- Seals a mower's height-adjustable cutter to its chassis. Datum: cutter axis and ground, cutter at its top position.
- The cutter sinks 40 mm from there by its own 11 N, so resistance must stay far below that.
- Lower joint: gap z 99.5 to 101, between a guard (hole radius 23) and the cutter's cup (radius 36, widening slightly upward). Four 5.9 mm spacers cross it at radius 29.8.
- Upper joint: gap z 138 to 140, between a clamp ring (radius 53.5 to 63.5) and the chassis. Four 5.2 mm spacers cross it at radius 58.2. Both sets stand at the same angles, 90 degrees apart.
- The space round the cup must stay dry. Outside come hose water, grass juice, grit and sun.
- At the top this space opens into the sealed chassis, which breathes through a vent that passes 5 l/min at 70 mbar. The lift lowers the cutter at 3 mm/s.
- 50,000 a year.

It must stretch from 38 to 78 mm between its joints with little force, outdoors for years. EPDM stands weather and water, and a compression mould with a mandrel forms the folds.

Six folds run between radii 39.5 and 52, with a 1 mm wall. Their twelve legs hold 150 mm of rubber, so at full stroke they only unfold. I estimate 2.5 N there, still to be tested. The folds clear the cup by at least 2 mm and the clamp ring's bore by 1 mm.

The bellows also draws in 0.26 litres of air over the stroke. At 3 mm/s that is 1.2 l/min, for which the vent needs 17 mbar; on 66 cm² this holds the cutter back with up to 11 N. So the cutter can lag behind the lift, and sinks the rest as air comes in once the lift stands. Only the rubber's pull then remains.

On the way down, though, this misses the need for a resistance far below 11 N. The lift must lower the cutter at no more than 0.5 mm/s, or 80 s for the full stroke. The vent then needs 2.8 mbar, which holds the cutter back with 1.8 N; with the rubber's 2.5 N that makes 4.3 N at most.

The spacers set the gaps, so the flanges needn't carry the screws' force. Each flange is 0.5 mm thinner than its gap and seals by one bead, 1.4 mm wide, squeezed by 23%. A flange that filled its gap would leave the bead no room to spread.

The beads lie on the dry side of the screws: at radius 34 below, outside them, and at 54.5 above, inside them. Water that creeps along a screw then still meets a seal.

The model, in FreeCAD:

```python
"""Bellows."""

import math
import FreeCAD as App
import Part
from FreeCAD import Vector

MEDIUM, SMALL = 3.5, 2.9  # thread-forming screws
CLEAR = {MEDIUM: 3.9, SMALL: 3.2}
CUTTER_WELL_Z = 140
CUP_Z = (101, 220)
GUARD_Z = (63, 99.5)
GUARD_HOLE_R = 23
GUARD_SCREW_R = 29.8
BELLOWS_R, BELLOWS_T, FOLDS = (39.5, 52), 1, 6  # 2.5 N at full stretch, against the cutter's 11 N
FOLD_Z, FOLD_PITCH, SPACER_WALL = 103.6, 2.9, 1
SEAL_BEAD_R, SEAL_BEAD_W, SEAL_BEAD_OVER = (34, 54.5), 1.4, 0.3  # on the cup and on the chassis; each stands over its flange's gap by this share
FLANGE_ROOM = 0.5  # over each flange of the bellows, into which its bead spreads
CLAMP_R, CLAMP_SCREW_R, CLAMP_Z = (53.5, 63.5), 58.2, (135, 138)


def polar(radius, count, start=0):
    return [(radius * math.cos(a), radius * math.sin(a)) for a in (math.radians(start + 360 * k / count) for k in range(count))]


def outline(corners):
    """A face of straight sides and rounded corners, each given as (r, z) or (r, z, radius)."""
    points, bends = [Vector(c[0], 0, c[1]) for c in corners], []
    for k, (here, corner) in enumerate(zip(points, corners)):
        if len(corner) < 3:
            bends.append((here,))
            continue
        radius = corner[2]
        u, v = (points[k - 1] - here).normalize(), (points[(k + 1) % len(points)] - here).normalize()
        half = u.getAngle(v) / 2
        reach = radius / math.tan(half)
        bends.append((here + u * reach, here + (u + v).normalize() * (radius / math.sin(half) - radius), here + v * reach))
    edges = []
    for bend, after in zip(bends, bends[1:] + bends[:1]):
        if len(bend) > 1:
            edges.append(Part.Arc(*bend).toShape())
        edges.append(Part.LineSegment(bend[-1], after[0]).toShape())
    return Part.Face(Part.Wire(edges))


def turned(profile):
    """A revolved profile."""
    return outline(profile).revolve(Vector(0, 0, 0), Vector(0, 0, 1), 360)


def pins(places, z0, z1, d):
    """Round posts, d across."""
    return [Part.makeCylinder(d / 2, z1 - z0, Vector(x, y, z0)) for x, y in places]


def bellows_fold(shift=0):
    """The middle of the bellows' wall from the cup up to the chassis, or a face that lies further out by shift."""
    corners = []
    for k in range(2 * FOLDS):
        way = -1 if k % 2 else 1
        corners += [(r + shift, FOLD_Z + k * FOLD_PITCH - way * shift, FOLD_PITCH / 2 - 0.1 + (shift if r == BELLOWS_R[1] else -shift)) for r in BELLOWS_R[::way]]
    return corners


def make_bellows():
    """Each flange is thinner than the spacers that go through it, and seals by a bead on the dry side of its screws."""
    r, half, hole, tip = BELLOWS_R[0], BELLOWS_T / 2, GUARD_HOLE_R + 0.5, SEAL_BEAD_W / 2
    gaps = (GUARD_Z[1], CUP_Z[0]), (CLAMP_Z[1], CUTTER_WELL_Z)
    (z0, z1), (z2, z3) = ((low, high - FLANGE_ROOM) for low, high in gaps)
    beads = []
    for bead, (low, high) in zip(SEAL_BEAD_R, gaps):
        crest, top = high + SEAL_BEAD_OVER * (high - low), high - FLANGE_ROOM
        beads.append([(bead + tip, top), (bead + tip, crest, tip - 0.1), (bead - tip, crest, tip - 0.1), (bead - tip, top)])
    bellows = turned([
        (hole, z0), (r + half, z0), *bellows_fold(half), (r + half, z2), (CLAMP_R[1], z2),
        (CLAMP_R[1], z3), *beads[1], (r - half, z3), *bellows_fold(-half)[::-1], (r - half, z1), *beads[0], (hole, z1),
    ])
    holes = pins(polar(GUARD_SCREW_R, 4, 45), z0, z1, CLEAR[MEDIUM] + 2 * SPACER_WALL + 0.1)
    holes += pins(polar(CLAMP_SCREW_R, 4, 45), z2, z3, CLEAR[SMALL] + 2 * SPACER_WALL + 0.1)
    return bellows.cut(holes)


result = make_bellows()
Part.show(result)
```
